- Takes up dead room in a vacuum chamber, so that there is less air to remove at each pick.
- Chamber section, from the underside's centre: 108 mm wide from 3 to 39 mm up, then 75.2 mm wide to 49 mm; inner corners have 1 mm radii.
- Five floor ribs, 10 mm wide, with their tops 10.5 mm up from the same underside, at 0, ±23 and ±46 mm. The outer two run on to the side walls.
- Rows of 2.5 mm air holes open through the rib tops and must breathe freely toward the far end.
- It is fixed to a cap's flat inner face. The next part in the chamber starts 94 mm from that face.
- It slides in lengthways from one end.
- Pressure cycles between atmosphere and -77 kPa at most.
- Quantity: 300 a year.

Each pressure cycle must leave the block the same size, and it mustn't hold air of its own. Rigid closed-cell PVC foam does both and weighs little. It is milled from a sawn block, since the shape is only grooves, steps and chamfers.

The section follows the chamber with 0.3 mm of play, and 1 mm chamfers on the four upper edges clear the round corners. A length of 88 mm leaves 6 mm before the next part, where the air from the grooves can collect.

Over each rib, a groove 12 mm wide and 14 mm up from the underside leaves 3.5 mm above the air holes. A narrower groove, 6 mm wide, rises to 19 mm and adds a passage along the row. The outer grooves are open to the sides because those ribs reach the walls. What remains displaces 3,720 mm² × 88 mm = 0.33 litres.

The part in CadQuery (millimetres):

```python
"""Filler. Takes up the chamber's dead room, so that the vacuum comes quickly."""

import cadquery as cq

FACE_W = 130
CELL_PITCH = 23
CELL_ROWS = 5
BODY_H = 52
WALL, SIDE_WALL = 3, 11  # the side walls hold the slots and screw channels
SLOT_SPAN = 94
SLOT_W = 14.2
SLOT_DEPTH = 10.7
SLOT_WALL = 2.3
HOLLOW_R = 1
FILLER_L, FILLER_PLAY = 88, 0.3
FILLER_BEVEL = HOLLOW_R  # the upper edges clear the chamber's round corners
FILLER_GROOVES = ((12, 14), (6, 19))  # width and height of the clearance over each rib, and of the vacuum groove above it
ROW_XS = [(row - (CELL_ROWS - 1) / 2) * CELL_PITCH for row in range(CELL_ROWS)]
HOLLOW_W = FACE_W - 2 * SIDE_WALL
STEP_X, STEP_Y = (SLOT_SPAN - SLOT_W) / 2 - SLOT_WALL, BODY_H - SLOT_DEPTH - SLOT_WALL  # the hollow's corner under each T-slot
FILLER_W, FILLER_TOP_W = HOLLOW_W - 2 * FILLER_PLAY, 2 * (STEP_X - FILLER_PLAY)
FILLER_Y, FILLER_STEP_Y, FILLER_TOP_Y = WALL + FILLER_PLAY, STEP_Y - FILLER_PLAY, BODY_H - WALL - FILLER_PLAY

steps, top = (
    cq.Workplane("XY", origin=(0, FILLER_Y, 0))
    .box(width, y - FILLER_Y, FILLER_L, centered=(True, False, False))
    .edges("|Z and >Y")
    .chamfer(FILLER_BEVEL)
    for width, y in ((FILLER_W, FILLER_STEP_Y), (FILLER_TOP_W, FILLER_TOP_Y))
)
filler = steps.union(top)

for width, height in FILLER_GROOVES:
    filler = filler.cut(
        cq.Workplane("XY")
        .pushPoints([(x, height / 2) for x in ROW_XS])
        .rect(width, height)
        .extrude(FILLER_L)
    )

width, height = FILLER_GROOVES[0]
filler = filler.cut(  # the outer grooves are open to the sides
    cq.Workplane("XY")
    .pushPoints([(side * (ROW_XS[-1] + width / 2), height / 2) for side in (-1, 1)])
    .rect(width, height)
    .extrude(FILLER_L)
)

result = filler
```
